The controller board of a small walking robot needs its earth from a copper wire at the nose. The same part should take the knocks when the robot walks into something.

Measure from the floor under the middle hips: x to the left, y to the tail, z up. The copper wire, 0.8 mm in diameter, hangs at (0, −33) and ends at z 21.5; there is room for 3 mm of solder lap on its front. The board lies between z 19.6 and 20.6. Its earth hole, 0.7 mm in diameter, is at (3, −20.8) and is entered from below.

Current stays under 0.1 A. Keep at least 10 mm above the floor, since a load lowers the robot by 3 mm, and stay within 3 mm of the copper wire's front. Twenty a year.

A plain lead would do for the current, but a bumper has to spring back, so I bend this from 0.5 mm music wire. It is tinned with acid flux before soldering.

It starts with a 3 mm lap on the front of the copper wire, which makes it the foremost point of the robot. From there it sweeps down to about 12.5 mm above the floor and back under the board. It then turns up through the earth hole and ends 0.8 mm above the board, where it is soldered.

The first two bends have an 8 mm radius, so the part that meets an obstacle is smooth. The tighter bends, of 1 and 2 mm, lie further along. The long way round also makes the wire soft, which spares the two solder joints when something low strikes it. A flat wall meets the lap first, and there the copper wire takes the knock.

The model, in build123d:

```python
"""Nose loop."""

from math import radians, tan
from build123d import *

NOSE_Y = -30.5
LEG_D, LEG_R = 0.5, 1
HIP_Z = 27
BUS_D = 0.8
BUS_NOSE = 2.5
BUS_DROP = 5.5
BOARD_FRONT = -22
BOARD_T = 1
SPACER_L = 6  # the gap between the robot's body and the board below it
PAD_EDGE = 1.2
CLIPPED = 0.8
LOOP_X, LOOP_LAP = 3, 3
LOOP = [(0.5, -33.5, 17), (2.2, -32, 12.5), (4.8, -26.5, 14.5)]
LOOP_RADII = [8, 8, LEG_R, 2, LEG_R]
BOTTOM = HIP_Z - BUS_D / 2
BOARD_TOP = BOTTOM - SPACER_L
LEAD_END = BOARD_TOP - BOARD_T - CLIPPED
FRONT_ROW = BOARD_FRONT + PAD_EDGE
LOOP_PAD = (LOOP_X, FRONT_ROW)


def loop_corners():
    """Lapped on the hanging end of the bus, down round the loop, and up through the board."""
    ahead, end = NOSE_Y - BUS_NOSE - (BUS_D + LEG_D) / 2, HIP_Z - BUS_DROP
    lap = [(0, ahead, end + LOOP_LAP), (0, ahead, end - LEG_R)]
    rise = [(*LOOP_PAD, LEAD_END - LEG_R), (*LOOP_PAD, BOARD_TOP + CLIPPED)]
    return [Vector(p) for p in lap + LOOP + rise]


corners = loop_corners()
d = LEG_D
radius = LOOP_RADII
square = False

radii = radius if isinstance(radius, list) else [radius] * (len(corners) - 2)
with BuildPart() as wire:
    with BuildLine() as centre:
        here = corners[0]
        for before, corner, after, r in zip(corners, corners[1:], corners[2:], radii):
            come, go = (corner - before).normalized(), (after - corner).normalized()
            back = r * tan(radians(come.get_angle(go) / 2))
            if (corner - come * back - here).length > 1e-6:
                Line(here, corner - come * back)
            here = corner + go * back
            TangentArc(corner - come * back, here, tangent=come)
        Line(here, corners[-1])
    with BuildSketch(Plane(corners[0], z_dir=corners[1] - corners[0])):
        if square:
            Rectangle(d, d)
        else:
            Circle(d / 2)
    sweep(path=centre.wire())

result = wire.part
```
